Quantity: 100 a year. The part is the load-bearing thigh of a biped, between its leg-twist drive and its knee drive. Datum: knee axis, x along it, y back, z up.

Above, the twist drive's output faces down at z = 189: a 26 mm spigot, 2 high, six M5 on a 58 circle and a 3.5 mm clocking pin. A 7 mm cable comes out of its centre.

Below, the knee drive is 112 across and fills x = −30 to 48. It is held by its rear face at x = −30, with a 30 mm spigot and eight M5 tie bolts on a 102 circle. The shin's idle side turns in a 25 × 37 × 7 bearing at x = −46 to −39.

Covers need M3 seats facing outward at x = ±39, z = 77 and x = ±46, z = 150. The rear cover needs two more facing back at x = ±12, y = 6, z = 128, and the knee's collar two facing forward at x = ±14, y = −6, z = 70.

The knee gives up to 310 N m. The robot's weight with 4 kg in each hand, 814 N, passes beside the frame's material, so expect sideways bending too.

The knee drive fills the middle of the leg, so the frame has to pass it on one side. That makes a ring at the knee, an offset web and a disc under the twist drive, milled in one piece from 7075-T6.

The ring is 16 mm thick. It takes the tie-bolt threads and the pilot from one side and the bearing's 7 mm seat from the other, which keeps both on one axis.

The web is 42 mm wide, then spreads to 72 at the top disc. It is 16 thick just above the ring and about 11 at z = 100. There the knee's peak gives 310,000 / (11 × 42² / 6) = 96 MPa, without counting the rib.

The sideways bending goes into a rib 12 mm thick that spans the leg above the drive, with 6 mm of clearance over the housing. Its free edge and the web's outer face carry the outward cover seats, and the four M3 threads for the rear cover and the collar go right through it. A 23 mm bore under the top disc lets the cable out.

The model, in CadQuery:

```python
"""Thigh frame. From the hip's yaw drive to the knee's, with the seat of the knee's second bearing"""

import math
import cadquery as cq


def around(d, count, start=0.0):
    return [(d / 2 * math.cos(a), d / 2 * math.sin(a)) for a in (math.radians(start + 360 * k / count) for k in range(count))]


M = {3: dict(pitch=0.5, clear=3.4), 5: dict(pitch=0.8, clear=5.5)}
LEAD = 0.5  # lead-in chamfer of bores and spigots
PLAY = 0.04  # off the diameter of a pilot or a bonded seat
BEARINGS = {"6805": (25, 37, 7)}


class Bolts:
    """A circle of screws, half a pitch off the x axis."""

    def __init__(self, size, count, circle):
        self.size = size
        self.count = count
        self.circle = circle

    @property
    def spots(self):
        return around(self.circle, self.count, 180 / self.count)


class Module:
    """One size of joint module. Its output face is z = 0 and its body lies below."""

    def __init__(self, d, stack, case, out, pilot):
        self.d = d
        self.stack = stack  # lengths of output bearing, reducer, motor room, bulkhead, electronics bay and cover
        self.case = case  # tie bolts, through the stack into the link behind
        self.out = out  # the link in front, through the bearing into the reducer's output
        self.pilot = pilot  # spigots on output and cover

    @property
    def length(self):
        return sum(self.stack)


L = Module(112, (14, 21, 23, 5, 9.5, 5.5), Bolts(5, 8, 102), Bolts(6, 8, 68), 30)
N = Module(90, (12, 17.5, 19.5, 5, 9.5, 4.5), Bolts(4, 6, 81), Bolts(5, 6, 58), 26)
DOWEL = (3.5, 3)
KNEE_Z = 497
THIGH_SEAM_Z = 686


def facing(origin, normal, pin):
    """A plane, with its x toward the pin of a module or along a row of screws."""
    return cq.Plane(origin, pin, normal)


X, Y, Z = cq.Vector(1, 0, 0), cq.Vector(0, 1, 0), cq.Vector(0, 0, 1)
KNEE = facing((48, 0, 0), X, Z)
THIGH_RING_X, THIGH_WEB_SIDE = (-46, -30), ((21, 0), (21, 112, 30), (36, 170), (36, 189))
THIGH_HAUNCH_X = -23  # the web is thicker where it leaves the knee's ring, to lead its sideways bending into the rib
THIGH_WEB_FRONT = ((-46, -60), (-30, -60), (-30, 62, 6.5), (THIGH_HAUNCH_X, 62), (THIGH_HAUNCH_X, 75), (-36, 140, 20), (-36, 177, 6.5), (0, 177), (0, 189), (-46, 189), (-46, 132), (-39, 100, 20), (-39, 62, 6.5), (-46, 62))
THIGH_RIB = ((-35, 55), (-30, 55), (-30, 62, 6.5), (39, 62), (39, 100, 20), (46, 132), (46, 160), (24, 166, 5.2), (24, 177, 5.2), (32, 177), (32, 178), (-40, 178), (-40, 132))
THIGH_MOUNTS = [facing((way * x, 0, z), X * way, Z) for way in (1, -1) for x, z in ((39, 77), (46, 150))]  # from the knee, and the next two
THIGH_BACK_MOUNTS = [facing((way * 12, 6, 128), Y, Z) for way in (1, -1)]
COLLAR_MOUNTS = [facing((way * 14, -6, 70), Y * -1, Z) for way in (1, -1)]
CENTRE = [(0, 0)]


def holes(plane, spots, d, depth):
    """Round holes from a plane inward, against its normal."""
    return cq.Workplane(plane).pushPoints(spots).circle(d / 2).extrude(-depth)


def tapped(plane, spots, size, depth):
    """Blind threads, drilled three pitches deeper."""
    pitch = M[size]["pitch"]
    drill = holes(plane, spots, round(size - pitch, 1), depth + 3 * pitch)
    return holes(plane, spots, size, depth).union(drill)


def prism(workplane, depth, *corners):
    """A block through corners; a third number rounds that corner."""
    body = workplane.polyline([corner[:2] for corner in corners]).close().extrude(depth)
    for u, v, *radius in corners:
        if radius:
            middle = workplane.plane.toWorldCoords((u, v, depth / 2)).toTuple()
            body = body.edges(cq.selectors.NearestToPointSelector(middle)).fillet(radius[0])
    return body


def mirrored(*corners):
    """The corners of one half, and those of the other."""
    return [*corners, *((-u, *rest) for u, *rest in reversed(corners) if u)]


reach = THIGH_SEAM_Z - KNEE_Z
_, outside, width = BEARINGS["6805"]
back, front = THIGH_RING_X
r, t = 36, 12  # disc: radius and thickness
rib_half = 6

# web: side view of ring and stem, rounded for the cutter where they meet, within the front view
stem = prism(cq.Workplane("YZ", origin=(back, 0, 0)), -back, *mirrored(*THIGH_WEB_SIDE))
web = (
    cq.Workplane("YZ", origin=(back, 0, 0))
    .circle(L.d / 2)
    .extrude(-back)
    .union(stem)
    .edges("|X")
    .edges(cq.selectors.BoxSelector((back, -22, 50), (0, 22, 54)))
    .fillet(6)
    .intersect(prism(cq.Workplane("XZ", origin=(0, 200, 0)), 400, *THIGH_WEB_FRONT))
)

disc = (
    cq.Workplane("XY", origin=(0, 0, reach - t))
    .moveTo(back, -r)
    .lineTo(0, -r)
    .threePointArc((r, 0), (0, r))
    .lineTo(back, r)
    .close()
    .extrude(t)
)
rib = prism(cq.Workplane("XZ", origin=(0, rib_half, 0)), 2 * rib_half, *THIGH_RIB)
frame = web.union(disc).union(rib)

# output of the yaw drive: pilot bore, screw holes and the hole for the pin
face = facing((0, 0, reach), Z, X)
frame = (
    frame.cut(holes(face, CENTRE, N.pilot, t))
    .edges(cq.selectors.NearestToPointSelector((0, 0, reach)))
    .chamfer(LEAD)
    .cut(holes(face, N.out.spots, M[N.out.size]["clear"], t))
    .cut(holes(face, [(N.out.circle / 2, 0)], DOWEL[0] + 0.1, DOWEL[1] + 1))
    .cut(holes(face, CENTRE, N.pilot - 3, t + 14))  # cable way
)

# cover of the knee's drive: pilot bore and the threads of the tie bolts
face = cq.Workplane(KNEE).workplane(offset=-L.length).plane
frame = frame.cut(holes(face, CENTRE, L.pilot, front - back)).cut(holes(face, L.case.spots, L.case.size, front - back))

# seat of the knee's second bearing
face = facing((back, 0, 0), X * -1, Z)
frame = (
    frame.cut(holes(face, CENTRE, outside + PLAY, width))
    .edges(cq.selectors.NearestToPointSelector((back, 0, 0)))
    .chamfer(LEAD)
)

for mount in THIGH_MOUNTS:
    frame = frame.cut(tapped(mount, CENTRE, 3, 7))
for mount in THIGH_BACK_MOUNTS + COLLAR_MOUNTS:
    frame = frame.cut(holes(mount, CENTRE, 3, 12))

result = frame
```
